- Axle for one roller of an indexing dial; eight per unit, 4,800 a year.
- Measured outwards from the flat seat on the dial's hub: a Ø15 H7 hole goes right through the hub's wall, 20 mm thick there, into the hub's bore, and an M6 set screw crosses it at right angles, 5.5 mm below the seat.
- On the seat lies a thrust washer, 15 × 28 × 1. Next comes a needle cage, 17 × 21 × 17, which runs directly on the stud, inside a roller 17 long and 30 across.
- The stud must also keep the roller on. The cam's track has its floor 24.5 mm from the seat.
- Load: 2.14 kN across the stud, centred 9.6 mm out, reversing at each step. The roller turns at about 140 rpm in oil.
- If the dial jams, the stud should bend rather than snap.

The needles need a hard Ø17 raceway, while the shank has to stay tough. I turn the stud from 20MnCr5 and carburise only the raceway, to 60 HRC, then grind shank and raceway.

The shank is 15.03 mm in a 15 mm hole, a heavy press fit, and a milled flat gives the set screw a square seat. The weakest section is the 14.8 mm grinding relief beside the washer: 2.14 kN × 9.6 mm = 20.5 N·m, which makes 64 MPa.

A solid Ø25 head, 2.5 thick, retains the roller, so there is no clip to come loose in the oil. The raceway is 17.2 long and leaves the roller 0.1 mm of play on each side. The head ends 20.7 mm from the seat, 3.8 short of the track's floor.

The model, in FreeCAD:

```python
"""Follower stud.

z = 0 is its shoulder on the thrust washer, 1 mm outside the hub's seat, and z points outwards.
STUD_SEAT, STUD_LOCK and ROLLER_FROM are measured from the dial's axis.
"""

import math

import FreeCAD as App
import Part
from FreeCAD import Vector

S6 = 0.03  # over size: heavily pressed seat
RELIEF_RAMP = 15  # DIN 509 E at a ground shoulder: angle of the run-out
SMALL_RELIEF = (1, 0.1, 0.2)
STUD_FLAT_WIDTH = 7
STUD_SEAT, STUD_D, STUD_SHANK, STUD_HEAD_D, STUD_HEAD, STUD_LOCK, STUD_FLAT = 57, 15, 18, 25, 2.5, 51.5, 7
NEEDLES = (17, 21, 17)
THRUST_WASHER = (15, 28, 1)
ROLLER_PLAY = 0.1
ROLLER_FROM, RACE = STUD_SEAT + THRUST_WASHER[2], NEEDLES[2] + 2 * ROLLER_PLAY
STUD_END = RACE + STUD_HEAD


def half_section(*corners):
    """Outline of a turned piece: (diameter, station), with a third size for a chamfer or, if negative, a radius.

    Corners with a third size are square; the first and last corners have none.
    """
    points = [Vector(c[0] / 2, 0, c[1]) for c in corners]
    edges = []
    last = points[-1]
    for i, corner in enumerate(corners):
        point = points[i]
        if len(corner) == 2:
            edges.append(Part.LineSegment(last, point).toShape())
            last = point
            continue
        size = abs(corner[2])
        back = (points[i - 1] - point).normalize() * size
        ahead = (points[i + 1] - point).normalize() * size
        start, end = point + back, point + ahead
        edges.append(Part.LineSegment(last, start).toShape())
        if corner[2] > 0:
            edges.append(Part.LineSegment(start, end).toShape())
        else:
            middle = point + (back + ahead) * (1 - math.sqrt(0.5))
            edges.append(Part.Arc(start, middle, end).toShape())
        last = end
    return Part.Face(Part.Wire(edges))


def relief(d, shoulder, side, size):
    """Corners of the grinding relief of a seat that lies to this side of its shoulder."""
    width, depth, radius = size
    floor, flat = d - 2 * depth, width - depth / math.tan(math.radians(RELIEF_RAMP))
    return [(floor, shoulder, -radius), (floor, shoulder + side * flat), (d, shoulder + side * width)][::side]


stud = half_section(
    (0, -STUD_SHANK), (STUD_D + S6, -STUD_SHANK, 1), *relief(STUD_D + S6, 0, -1, SMALL_RELIEF), (NEEDLES[0], 0),
    *relief(NEEDLES[0], RACE, -1, SMALL_RELIEF), (STUD_HEAD_D, RACE), (STUD_HEAD_D, STUD_END, 0.5), (0, STUD_END),
).revolve(Vector(0, 0, 0), Vector(0, 0, 1), 360)
stud = stud.cut(Part.makeBox(
    2, STUD_D, STUD_FLAT_WIDTH,
    Vector(STUD_FLAT, -STUD_D / 2, STUD_LOCK - ROLLER_FROM - STUD_FLAT_WIDTH / 2)))  # flat for the set screw

result = stud
Part.show(result)
```
